A toy's gripper is held level by a rod, and this lever joins the rod's pivot to the wrist while letting a child reset the gripper's tilt over 100°. It turns on a 4 mm axle, and 30.5 mm from there an M2.5 bolt, with a head 5 mm across flats and 1.7 mm thick on the inner side, clamps the gripper's side plate against the lever and carries the rod's pull of about 4 N; the bolt must not turn when its knob is tightened. Outward from the arm's middle plane the plate begins at 10.6 mm, and a gear wheel of 17.6 mm radius about the axle reaches 8.5 mm; at one end of the tilt a wall of the gripper comes to 4.4 mm from the bolt's centre. The yearly number is 50,000.

Between wheel and plate there are 2.1 mm, so the lever is a flat ABS moulding 2 mm thick. At 8 mm wide it takes the rod's 4 N × 30.5 mm = 122 N mm with about 6 MPa, so a stronger plastic would gain nothing.

The bolt's head won't fit in that gap, but the bolt stands well outside the wheel. There a round boss goes 2 mm further in, with a hexagon pocket 5.1 mm across flats. It holds the head against turning, so the child needs no spanner. The boss has a radius of 3.95 mm, which leaves 1 mm of wall at the hexagon's corners and passes the gripper's wall by about 0.5 mm.

The flat outer face bears on the plate and gives the clamp its friction at the full 30.5 mm. The axle's hole is 4.2 mm, in a 10 mm eye. A small fin stands on one edge near the bolt.

The model, in CadQuery:

```python
"""Level lever."""

from math import sqrt
import cadquery as cq

LEAD_IN = 0.3
PLAY = 0.1
FRONT_BAR = 30.5
PLATE_N = (10.6, 12.6)
BOLT_HEAD = 5

back, face = PLATE_N[0] - 2, PLATE_N[0]
thickness = face - back

arm = (
    cq.Sketch()
    .polygon([
        (FRONT_BAR - 9, 0),
        (FRONT_BAR + 3, 0),
        (FRONT_BAR + 2.5, 10),
        (FRONT_BAR - 9, 4),
        (FRONT_BAR - 9, 0),
    ])
    .vertices(">Y")
    .fillet(1)
)

lever = (
    cq.Workplane("XY", origin=(0, 0, back))
    .circle(5)
    .extrude(thickness)
    .union(
        cq.Workplane("XY", origin=(FRONT_BAR / 2, 0, back))
        .slot2D(FRONT_BAR + 8, 8)
        .extrude(thickness)
    )
    .union(cq.Workplane("XY", origin=(0, 0, back)).placeSketch(arm).extrude(thickness))
)

# Holes with a lead-in at the back
for radius, x in ((1.32, FRONT_BAR), (2 + PLAY, 0)):
    lever = (
        lever.faces("<Z")
        .workplane(origin=(x, 0, back))
        .cskHole(2 * radius, 2 * (radius + LEAD_IN), 90)
    )

# holds the bolt's head against turning
socket = (
    cq.Workplane("XY", origin=(FRONT_BAR, 0, back - 2))
    .circle(3.95)
    .polygon(6, 2 * (BOLT_HEAD + PLAY) / sqrt(3))
    .extrude(2)
)

result = lever.union(socket)
```
